A support for the battery of a small driverless truck, 200 a year.

- The pack is 150 long (x), 290 wide and 135 mm high, and weighs 11 kg. It is pushed in by hand along x and pulled out the same way.
- Datum: top of the steel base plate is z = 0, the bulkhead's face is x = 0, the truck's centreline is y = 0.
- In place, the pack spans x = 1 to 151. On its way it crosses a deck whose top is at z = 12, starting at x = 157. Above it, a moving apron comes down to z = 153.
- A hold-down strap, separate, crosses the pack at x = 118 to 148 and runs down both sides to the base plate. A tab on it, at x = 151.5, keeps the pack from sliding out.
- Side room ends at y = ±169.
- Loads: 108 N of weight, and about 40 N along x from braking unladen.
- Indoors, dry, 5 to 40 °C.

The pack must ride over a deck at 12 mm and stay under an apron at 153 mm. With 135 mm of pack, a seat at z = 15 leaves 3 mm at each limit. That height is the tray's main dimension.

It is one blank of 2 mm DC01, laser-cut and folded. A leg at each end stands on the base plate and is welded there. Over the 132 mm length, 108 N gives 1.8 Nm and about 9 MPa, so thicker sheet would gain nothing.

A lip on each side rises 18 mm above the seat and guides the pack with 2 mm of play per side, measured above the bend. The flat between the two bends is 290 mm, just the pack's width, so a pack that sits 1 mm off centre rides 0.3 mm up a bend. The lips start 10 mm in from the first leg, so the bends don't run into each other. They end at x = 103, 15 mm before the strap's path.

The end where the pack comes in has no lip, so it slides straight off. On the way in, its front edge has to be lifted 3 mm from the deck onto the seat, since the rounded bend is too steep at that height to lead it up. So the tray as drawn misses a need: the pack can't simply be pushed in along x. The last 12 mm of the seat, up to x = 136, must slope down by 5 mm to a leg 10 mm high. That slope of 23° starts below the deck's top and leads the edge up. The bulkhead and the strap's tab take the braking load.

CAD program (OpenSCAD, mm):

```openscad
/*
Battery tray. Stands on a leg at each end; a lip on each side guides the pack.

Drawn in the truck's coordinates: the bulkhead's face is x = 280 and the top of the base plate is z = 40.
*/

$fn = 96;

BASE_Z = 35;
BASE_T = 5;
FLOOR = BASE_Z + BASE_T;
BATTERY_Z = 55;
BATTERY_W = 290;
TRAY_T = 2;
TRAY_X0 = 284;
TRAY_X1 = 416;
TRAY_LIP = 20;
STRAP_X = 413;
STRAP_W = 30;
STRAP_GAP = 2;

y = BATTERY_W / 2 + STRAP_GAP + TRAY_T;
under = BATTERY_Z - TRAY_T;
lip_from = TRAY_X0 + 10;
lip_to = STRAP_X - STRAP_W;

// A rectangle standing on y = 0, with its two lower corners rounded.
module trough(w, h, r) {
    hull() {
        for (side = [-1, 1])
            translate([side * (w / 2 - r), r]) circle(r);
        translate([-w / 2, r]) square([w, h - r]);
    }
}

// The section of a sheet bent up at both ends, with inside radius r.
module bent(w, h, t, r) {
    difference() {
        trough(w, h, r + t);
        translate([0, t]) trough(w - 2 * t, h, r);
    }
}

union() {
    // Top and legs
    translate([(TRAY_X0 + TRAY_X1) / 2, 0, BATTERY_Z])
        rotate([90, 0, 0])
            linear_extrude(height = 2 * (y - 3 * TRAY_T), center = true)
                mirror([0, 1])
                    bent(TRAY_X1 - TRAY_X0, BATTERY_Z - FLOOR, TRAY_T, TRAY_T);

    // Side lips
    translate([lip_from, 0, under])
        rotate([90, 0, 90])
            linear_extrude(height = lip_to - lip_from)
                bent(2 * y, TRAY_LIP, TRAY_T, TRAY_T);
}
```
